Wanted: the wall between a cart's load deck and the box with its electrics.

- Datum: the deck's surface, at the middle of the cart's width.
- Side walls stand with their inner faces 248.8 mm each side.
- Behind it are two corner posts and a top beam of angle, each with a 20 mm flange facing the wall. The beam's top, where the lid lies, is 330.8 mm up.
- Crates stand in front. In a hard stop a loose stack of 330 kg could lean on it with about 330 N.
- It must keep dripping water out; seams may be sealed.
- 400 per year.

The frame behind carries the box, so this wall only has to close it and take the lean of a crate stack. A flat sheet of 1.2 mm S235 is enough to weld to the angles without burning through, and it can be sealed along its edges. It fills the opening: 497.6 mm wide and 330.8 high.

A plain sheet this size would dent and drum, so a turret press embosses it with bars 25 mm long and 1 mm high, leaning alternately by 40 degrees. No special tool is needed for the wall's size.

The bars stand toward the crates. The back is then flat except for small hollows and lies close on posts and beam. They also stay at least 9 mm from every edge, so the seams run on smooth sheet.

The part in CadQuery (millimetres):

```python
"""Front wall, drawn lying on its back. The origin is its lower left corner as seen from the crates, 248.8 to the side of the brief's datum; x runs across the cart, y up and z toward the crates."""

import cadquery as cq

WIDTH = 500
TREAD_L, TREAD_W, TREAD_H = 23, 2.5, 1  # flat top of a tread bar; the bars are embossed, not rolled, and keep clear of edges and fittings
TREAD_PITCH, TREAD_ANGLE, TREAD_EDGE = (25, 21), 40, 14  # columns and rows; the bars of every other column lean the other way
BOX_H = 332
WALL_T = 1.2
WALL_H = BOX_H - WALL_T
INNER_Y = WIDTH / 2 - WALL_T


def tread(x0, x1, y0, y1, smooth=()):
    """Tread bars (x, y, angle), centred on a field; smooth lists the (x, y, length, width) that stay flat."""
    columns, rows = [int((size - 2 * TREAD_EDGE) // pitch) + 1 for size, pitch in zip((x1 - x0, y1 - y0), TREAD_PITCH)]
    bars = [((x0 + x1 + (2 * i + 1 - columns) * TREAD_PITCH[0]) / 2, (y0 + y1 + (2 * j + 1 - rows) * TREAD_PITCH[1]) / 2, TREAD_ANGLE if i % 2 else -TREAD_ANGLE)
            for i in range(columns) for j in range(rows) if (i + j) % 2 == 0]
    reach = TREAD_L / 2 + 1
    return [b for b in bars if all(abs(b[0] - x) > length / 2 + reach or abs(b[1] - y) > width / 2 + reach for x, y, length, width in smooth)]


def embossed(plate, bars, thickness):
    """The plate with its tread bars raised: the same bar stands on the upper face and is sunk in the lower one."""
    bar = (
        cq.Workplane("XY")
        .slot2D(TREAD_L + 2 * TREAD_H, TREAD_W + 2 * TREAD_H)
        .extrude(TREAD_H, taper=45)
        .val()
    )
    pattern = cq.Compound.makeCompound(
        [bar.moved(cq.Location((x, y, 0), (0, 0, 1), angle)) for x, y, angle in bars]
    )
    body = plate.cut(pattern).union(pattern.translate(cq.Vector(0, 0, thickness)))

    seams = [x + TREAD_PITCH[0] / 2 for x in sorted({b[0] for b in bars})[:-1][5::6]]  # fields of six columns
    lines = [
        cq.Edge.makeLine(cq.Vector(x, 0, z), cq.Vector(x, WALL_H, z))
        for x in seams
        for z in (0, thickness)
    ]
    return cq.Workplane(obj=body.solids().val().split(*lines).Solids()[0])


FRONT_WALL_TREAD = tread(0, 2 * INNER_Y, 0, WALL_H)
length = 2 * INNER_Y
bars = FRONT_WALL_TREAD

wall = cq.Workplane("XY").box(length, WALL_H, WALL_T, centered=False)

result = embossed(wall, bars, WALL_T)
```
